In a scanning spectrophotometer this lever turns a 25 x 25 x 6 mm grating through 45.5° on an upright 6 mm shaft, 6.03 mm across where the lever is pressed on, and its angle sets the wavelength: 1,610 sin θ nm. Measured from the shaft's axis and the bearing's top face, the grating's ruled face must contain the axis and be centred 29 mm up; a 4 mm pin, pushed by a flat face that begins 10.5 mm up, must give 25 nm for each millimetre of push, with its radius 135° from the grating's normal. The push is 1 to 4 N, against a spring hooked to a 3 mm grooved pin on the same radius, 28 mm out and 12 mm up; stray light must be absorbed, the bench's floor lies 2 mm below the bearing's face, and 3,000 are needed a year.

The pin's radius sets the scale of the wavelength: 1,610 / 25 = 64.4 mm. An error of 0.02 mm there would shift 1,000 nm by 0.3 nm. So the arm is die cast in aluminium, and then the grating's seat and the bores for shaft, sine pin and spring pin are cut in one set-up.

The seat's back wall stands 6 mm behind the axis. The grating is 6 mm thick, so its ruled face lies on the axis and does not wander as it turns. The wall is 2.8 to 2.5 mm thick and about 21 mm wide for bonding, with a ledge 16.5 mm up that sets the height.

The hub is 13 mm across and 16 mm high, which gives the shaft a long press fit. The sine pin's bore is 3.98 mm, so the 4 mm pin is tight.

The arm's section is 7 x 4 mm, wide in the direction of the push. It is bent most at the spring: 4 x 36.4 / (4 x 7² / 6) = 4.5 MPa. Matt black paint absorbs stray light.

The part in build123d (millimetres):

```python
"""Grating arm."""

from math import cos, radians, sin, tan
from build123d import *

BEAM_Z = 80
BENCH_Z = 49
SINE_R = 64.4
SINE_BORE = 3.98
SPRING_R = 28
ARM_Z = BENCH_Z + 2
CUT = Mode.SUBTRACT


def polar(centre, r, angle):
    return centre[0] + r * cos(radians(angle)), centre[1] + r * sin(radians(angle))


SINE_AT, HOOK_AT = polar((0, 0), SINE_R, 135), polar((0, 0), SPRING_R, 135)


def rect(x0, x1, y0, y1, r=0):
    with BuildSketch() as sketch:
        with Locations(((x0 + x1) / 2, (y0 + y1) / 2)):
            RectangleRounded(x1 - x0, y1 - y0, r) if r else Rectangle(x1 - x0, y1 - y0)
    return sketch.face()


def prism(face, z0, z1, draft=0):
    """The face, extruded from z0 to z1; it narrows toward z1."""
    face, way = face if face.normal_at().Z > 0 else -face, (0, 0, abs(z1 - z0))
    solid = Solid.extrude_taper(face, way, draft) if draft else Solid.extrude(face, way)
    return Pos(0, 0, z0) * (solid if z1 > z0 else solid.mirror(Plane.XY))


def pins(points, d, z0, z1, draft=0):
    """Round bosses or holes, d across at z0; they narrow toward z1."""
    h, planes = abs(z1 - z0), [Plane((x, y, z0), (1, 0, 0), (0, 0, z1 - z0)) for x, y in points]
    return [Solid.make_cone(d / 2, d / 2 - h * tan(radians(draft)), h, p) if draft else Solid.make_cylinder(d / 2, h, p) for p in planes]


def pin(d, z0, z1, draft=0, at=(0, 0)):
    return pins([at], d, z0, z1, draft)[0]


GRATING, GRATING_SEAT, ARM_TOP = (25, 6), BEAM_Z - ARM_Z - 12.5, 38


def arm_casting():
    """The grating looks along x from the axis."""
    with BuildPart() as part:
        add(Rot(0, 0, 135) * prism(rect(0, SINE_R, -3.5, 3.5), 0, 4, 2))
        add([pin(13, 0, GRATING_SEAT - 0.5, 1), *pins([SINE_AT, HOOK_AT], 8.4, 0, 8, 3)])
        add(prism(rect(-GRATING[1] - 3, -GRATING[1] + 1, -11, 11, 1.5), 0, ARM_TOP, 0.8))
        add(prism(rect(-GRATING[1] - 1, 0, -5.5, 5.5), 0, GRATING_SEAT - 0.5, 1))
        add(pin(5.2, 0, GRATING_SEAT, 1.5), mode=CUT)
        add([pin(3.2, 0, 8, 2, SINE_AT), pin(2.6, 0, 8, 2, HOOK_AT)], mode=CUT)
    return part.part


with BuildPart() as part:
    add(arm_casting())
    add([prism(rect(-GRATING[1], 10, -15, 15), GRATING_SEAT, ARM_TOP), pin(6, 0, GRATING_SEAT), pin(SINE_BORE, 0, 8, at=SINE_AT), pin(3, 0, 8, at=HOOK_AT)], mode=CUT)

result = part.part
```
